This beam stiffens the long edge of a transfer cart's deck and holds the side skirt; 120 are needed a year. Take the middle of its length, the deck's underside and the skirt's back face as datum. It fits between plates whose faces stand at ±1,210 mm, and is supported by cross plates no more than 420 mm apart. The deck's edge loads it with 5 kN/m. A seat plate meets it 150 mm below the deck; there a wheel bearing pushes up with as much as 46 kN, directly under one of the cross plates. Five M8 skirt screws enter 75 mm below the deck, at 0, ±560 and ±1,120. On the right side, four door magnets of Ø20 x 5 sit flush 124 mm down, at 50, 110, 190 and 250.

Between cross plates the edge load bends the beam by only 5 x 0.42² / 8 = 0.11 kN m, and the bearing's push goes straight into the plate above it. What matters is a straight edge, a flat face for the skirt and enough wall for threads. An S235 channel of 150 x 75 mm gives all three from stock: it spans exactly from deck to seat plate, and its 9 mm web takes M8 threads without nuts behind. But the flanges are drawn 9 mm thick too, while the rolled section with that web has 12.5 mm ones, which taper up to about 15 mm at the web and end in 15 mm root radii. The cross plates reach inside the channel and are notched only 10 mm for each flange, so they would foul it: before they are cut, the notches must be drawn to the flanges' slope, 11 mm deep at the toe and 17 mm at the web, which leaves the welds a gap of under 2 mm, and the corners beside the web must be sniped by 15 mm.

It is sawn to 2,420 mm. The magnets get through holes of 20.25 mm, drilled before welding; the screw threads are cut through the clamped skirt afterwards, so that they line up. One drilling serves both sides. Turned round for the left, the beam has its magnet holes near the deck, where they stay empty.

CAD program (CadQuery, mm):

```python
"""Side beam, drawn as it stands on the right side. z runs along it from the middle of its length, to the right as seen from the skirt;
y runs inward from the skirt's back face, and x down from the line of the skirt screws, 75 mm below the deck's underside."""

import cadquery as cq

POCKET_Y = 1320
POCKET_W = 170
FLAP_Y = 150
FLAP_TOP = 486
MAGNET_D, MAGNETS = 20, [(FLAP_Y + y, FLAP_TOP - 20) for y in (-100, -40, 40, 100)]
TOP_SCREW_Z = 515
SIDE_SCREWS = [560 * k for k in range(-2, 3)]
PLATE = 25
BEAM_H, BEAM_W, BEAM_T = 150, 75, 9                       # channel 150 x 75 with an even wall
POCKET_IN = POCKET_Y - (POCKET_W + PLATE) / 2
SIDE_BEAM_L = 2 * POCKET_IN - PLATE


def channel_section(start):
    h, w, t = BEAM_H / 2, BEAM_W, BEAM_T
    return (
        cq.Workplane("XY", origin=(0, 0, start))
        .polyline([(-h, 0), (h, 0), (h, w), (h - t, w), (h - t, t), (t - h, t), (t - h, w), (-h, w)])
        .close()
    )


SIDE_TAPS = [(y, 0) for y in SIDE_SCREWS]
MAGNET_HOLE, MAGNET_HOLES = MAGNET_D + 0.25, [(y, TOP_SCREW_Z - z) for y, z in MAGNETS]


def channel(start, end, taps):
    return (
        channel_section(start)
        .extrude(end - start)
        .copyWorkplane(cq.Workplane("ZX"))
        .pushPoints(taps)
        .circle(8 / 2)
        .cutBlind(BEAM_T)
    )


beam = (
    channel(-SIDE_BEAM_L / 2, SIDE_BEAM_L / 2, SIDE_TAPS)
    .copyWorkplane(cq.Workplane("ZX"))
    .pushPoints(MAGNET_HOLES)
    .circle(MAGNET_HOLE / 2)
    .cutBlind(BEAM_T)
)

result = beam
```
